Design the central shaft body of a conveying screw for dry seasoning. Bought flighting, 50.2 outside and 20.2 inside, is wound round it and welded on. The end fittings' shoulders are 1,121 apart; their spigots will be made to suit your part. The screw is carried only at its ends and lies in a round-bottomed trough of radius 28, which it must not touch. Peak torque is 45 N m at up to 93 rpm. One person pulls the whole screw out by hand for washing, so keep it light. Flighting weighs about 0.75 kg. 25 a year.

The flighting's bore leaves one outside diameter, 20, with 0.1 all round for sliding it on. What remains is solid or hollow, and how thick.

Tube of 20 × 2.5 has a torsion modulus of 1.07 cm³, so 45 N m makes 42 MPa. A solid bar would be lower still but weighs 2.8 kg against 1.2 for the tube, and a person has to draw it out at arm's length.

Sag is the other test. Tube and flighting together weigh about 2 kg, and over the full length they hang through by roughly 0.4 mm. The gap to the trough is 28 - 25.1 = 2.9, so there is room for that and for the bend that one-sided welding leaves, once the screw has been straightened.

The part is 304 tube, sawn square to 1,121. It has no cross holes, so when the end fittings are welded in, no product or water can get inside.

The part in build123d (millimetres):

```python
"""Screw core."""

from build123d import *

CORE_D, CORE_WALL, CORE_X = 20, 2.5, (22, 1143)
CUT = Mode.SUBTRACT


def both(half):
    return -half, half


def boss(d, z0, z1, spots=((0, 0),), plane=Plane.XY, mode=Mode.ADD):
    with Locations(*(plane.location * Pos(u, v, (z0 + z1) / 2) for u, v in spots)):
        Cylinder(d / 2, abs(z1 - z0), mode=mode)


def holes(d, spots=((0, 0),), plane=Plane.XY, span=both(600)):
    boss(d, *span, spots, plane, CUT)


with BuildPart() as core:
    boss(CORE_D, 0, CORE_X[1] - CORE_X[0])
    holes(CORE_D - 2 * CORE_WALL, span=both(CORE_X[1]))

result = core.part
```
